- This piece guides the sliding bar that carries a mower's front track wheel. Two stand 76 mm apart in each track beam.
- Datum: the middle of the underside of the beam's top. The beam is a channel, open below, 180 mm wide inside, with inside corners of 4 mm radius.
- The bar is 20 mm wide and 30 mm high, centred 21 mm below the datum. It slides lengthwise by hand adjustment and must not jam with paint or grit.
- Two 12 mm skids, 36 mm to each side, are welded on from below; their top edges lie 48 mm below the datum.
- Track horns pass beneath, tips 61 mm below the datum, and can rise by 6 mm.
- Load from the bar: up to 4.4 kN upward on the front guide and 2.9 kN downward on the rear one.
- Needed: 1,200 a year.

A flat plate across the channel does the whole job, so I laser-cut it from 8 mm S355 and weld it in. It is 180 mm wide and 48 mm high, which fills the beam's width and puts its lower edge on the skids. Horns lifted by 6 mm still pass 7 mm below it. The two upper corners are cut off by 8 mm to clear the beam's bends.

The window is 20.8 × 30.8 mm. That leaves 0.4 mm on every side of the bar, enough for paint on both pieces while still guiding it. The bar bears on 20 × 8 mm, so 4.4 kN makes 28 MPa, which is low for a slide that moves only when the track is tensioned.

Only 5.6 mm of plate remains above the window, but the load there goes upward into the beam's top, directly behind it. Below the window 11.6 mm carry the downward load: 2,900 × 20.8 / 8 / (8 × 11.6² / 6) = 42 MPa.

The part in OpenSCAD (millimetres):

```openscad
// Guide bulkhead. The origin is the middle of the window, 21 mm below the datum, on one face of the plate; Y is up.
// BEAM_TOP, SLIDE_Z and BULKHEAD_LOW are heights above the floor.

$fn = 96;

PLATE = 8;
BEAM_HALF = 94;
BEAM_T = 4;
BEAM_TOP = 124;
ROAD_HALF = BEAM_HALF - BEAM_T;
SLIDE_W = 20;
SLIDE_H = 30;
SLIDE_Z = 99;
SLIDE_PLAY = 0.8;
BULKHEAD_LOW = 72;

module bulkhead_outline() {
    low = BULKHEAD_LOW - SLIDE_Z;
    top = BEAM_TOP - BEAM_T - SLIDE_Z;
    polygon([
        [-ROAD_HALF, low],
        [ROAD_HALF, low],
        [ROAD_HALF, top - 8],
        [ROAD_HALF - 8, top],
        [8 - ROAD_HALF, top],
        [-ROAD_HALF, top - 8]
    ]);
}

module bulkhead() {
    linear_extrude(PLATE)
        difference() {
            bulkhead_outline();
            square([SLIDE_W + SLIDE_PLAY, SLIDE_H + SLIDE_PLAY], center = true);
        }
}

bulkhead();
```
